A toy ball launcher, built from a pinned construction system, needs an upright on each side; 120,000 a year. Measured from its lowest front hole, pins with a 4.15 mm shank and a flange 4.95 mm across and 1.0 mm deep enter from either face on a 12.7 mm grid, in two columns up to 215.9 mm high, and also midway between each four grid points. Where a pin ends in the upright, its split tip springs out to a bead 4.8 mm across, 1.2 mm below the far face, which holds it. The layer is 6.35 mm thick. A square shaft, 4.0 mm over its corners, turns in the front column at 38.1 mm. If the crank is forced backward, a pivot pin pushes rearward with 180 N in the rear column at 88.9 mm, and a stop pushes forward with 85 N in the front column at 114.3 mm. Neighbours leave 6.35 mm in front of the front column and 6.8 mm behind the rear one. Children pull the pins out and rebuild it indoors.

The pivot load decides how the holes are made. A flange bears on 4.95 × 1.0 mm, so 180 N gives 36 MPa. That is close to the yield of ABS, and I want it tested, but ABS moulds accurately over this length and is tough in a child's hands.

Each of the 53 holes is 4.2 mm across with a 5.0 mm recess at both faces, so a pin can enter from either side. A 45-degree cone at the recess floor leads it in. A boss of 7.2 mm leaves 1.1 mm round the recess.

Solid ABS would be heavy and would sink, so I core it from both faces down to a 1.4 mm web in the middle, with 1.2 mm rim and ribs. The equal coring keeps it straight, and a two-plate mould makes it. The edges lie 6.25 mm from the holes, clear of both neighbours. The whole is 228.4 x 25.2 mm.

CAD program (build123d, mm):

```python
"""Beam 2x18. It lies on its side: +x is up in the launcher and +y is forward. The origin is the lowest rear hole, so the brief's lowest front hole is at (0, 12.7)."""

import math
from build123d import *

PITCH = 12.7
LAYER = PITCH / 2
EDGE = 6.25  # from a hole to the edge of its beam
HOLE = 4.2
RECESS, RECESS_DEPTH = 5.0, 1.4  # takes a pin's flange or bead; its floor is a cone of 45 degrees that leads the pin in
DRAFT = 1
BOSS, RIM, RIB, WEB = 7.2, 1.2, 1.2, 1.4  # web
NOTCH = 0.8
LEAST_POCKET = 1.5  # mm2


def strips(lines, width, rounded=False):
    """A strip along each line."""
    with BuildSketch() as sketch:
        faces = []
        for a, b in lines:
            shape = SlotCenterToCenter if rounded else Rectangle
            strip = shape(math.dist(a, b), width, mode=Mode.PRIVATE)
            faces.append(Pos((a[0] + b[0]) / 2, (a[1] + b[1]) / 2) * Rot(Z=math.degrees(math.atan2(b[1] - a[1], b[0] - a[0]))) * strip)
        add(faces)
    return sketch.sketch


def notched(outline, notches):
    """An outline with a V at each (x, y, direction of the edge)."""
    with BuildSketch() as sketch:
        add(outline)
        if notches:
            with Locations([Location((x, y), angle) for x, y, angle in notches]):
                RegularPolygon(NOTCH, 4, mode=Mode.SUBTRACT)
    return sketch.sketch


def pockets(outline, holes, ribs, notches=(), rim=RIM, hubs=()):
    """What is cored out of a face, between its rim, bosses and ribs. Hubs are larger bosses, as (centre, diameter)."""
    with BuildSketch() as sketch:
        add(outline)
        offset(amount=-rim)
        with Locations(holes):
            Circle(BOSS / 2, mode=Mode.SUBTRACT)
        for centre, diameter in hubs:
            with Locations(centre):
                Circle(diameter / 2, mode=Mode.SUBTRACT)
        if notches:
            with Locations([Location((x, y), angle) for x, y, angle in notches]):
                RegularPolygon(NOTCH + 1.3 * rim, 4, mode=Mode.SUBTRACT)
        if ribs:
            add(strips(ribs, RIB), mode=Mode.SUBTRACT)
    return Sketch([face for face in sketch.faces() if face.area > LEAST_POCKET])


def drafted(outline, half, draft=DRAFT):
    """A plate about z = 0 whose walls lean in from that parting plane."""
    with BuildPart() as plate:
        extrude(outline, half, taper=draft)
        mirror(about=Plane.XY)
    return plate.part


def cores(sketch, face, depth, draft=DRAFT, both=True):
    """The steel that sinks a sketch into the face at z = face, and into the one opposite. That one has the least draft, and keeps the piece on the ejector side."""
    steel = []
    for side, angle in ((1, draft), (-1, DRAFT / 2))[:1 + both]:
        mouth = Plane((0, 0, side * face), z_dir=(0, 0, -side))
        for pocket in sketch.faces():
            stub = Solid.extrude(Pos(Z=side * face) * pocket, mouth.z_dir * depth)
            steel.append(stub.draft([wall for wall in stub.faces() if abs(wall.normal_at().Z) < 0.5], mouth, angle))
    return steel


def pin_hole(reach=LAYER, draft=DRAFT, play=0):
    """The system's hole through the layer about z = 0: a land, and to each side a cone and a recess that runs out. With play it turns on a plain peg."""
    land = LAYER / 2 - RECESS_DEPTH
    floor = land + (RECESS - HOLE) / 2
    upper = [(HOLE / 2 + play, land), (RECESS / 2 + play, floor), (RECESS / 2 + play + (reach - floor) * math.tan(math.radians(draft)), reach), (0, reach)]
    with BuildPart() as hole:
        with BuildSketch(Plane.XZ):
            Polygon(*[(r, -z) for r, z in reversed(upper)], *upper, align=None)
        revolve(axis=Axis.Z)
    return hole.part


def ribbed(outline, holes, ribs, notches, hubs=()):
    """A beam about z = 0: a web in the middle, cored from both faces."""
    with BuildPart() as beam:
        add(drafted(notched(outline, notches), LAYER / 2))
        add(cores(pockets(outline, holes, ribs, notches, hubs=hubs), LAYER / 2, (LAYER - WEB) / 2), mode=Mode.SUBTRACT)
        with Locations(holes):
            add(pin_hole(), mode=Mode.SUBTRACT)
    return beam.part


count = 18
hubs = ()

end = (count - 1) * PITCH
rows = [(i * PITCH, y) for i in range(count) for y in (0, PITCH)]
middles = [((i + 0.5) * PITCH, LAYER) for i in range(count - 1)]
notches = [(x, y, 0) for x, _ in middles for y in (-EDGE, PITCH + EDGE)] + [(-EDGE, LAYER, 0), (end + EDGE, LAYER, 0)]
ribs = [((0, y), (end, y)) for y in (0, PITCH)] + [((i * PITCH, 0), (i * PITCH, PITCH)) for i in range(count)]
ribs += [((x, y), (x + way * LAYER, y + up * LAYER)) for x, y in rows for way in (-1, 1) for up in (-1, 1)
         if 0 < x + way * LAYER < end or 0 < y + up * LAYER < PITCH]
with BuildSketch() as outline:
    with Locations((end / 2, LAYER)):
        RectangleRounded(end + 2 * EDGE, PITCH + 2 * EDGE, EDGE)

result = ribbed(outline.sketch, rows + middles, ribs, notches, hubs)
```
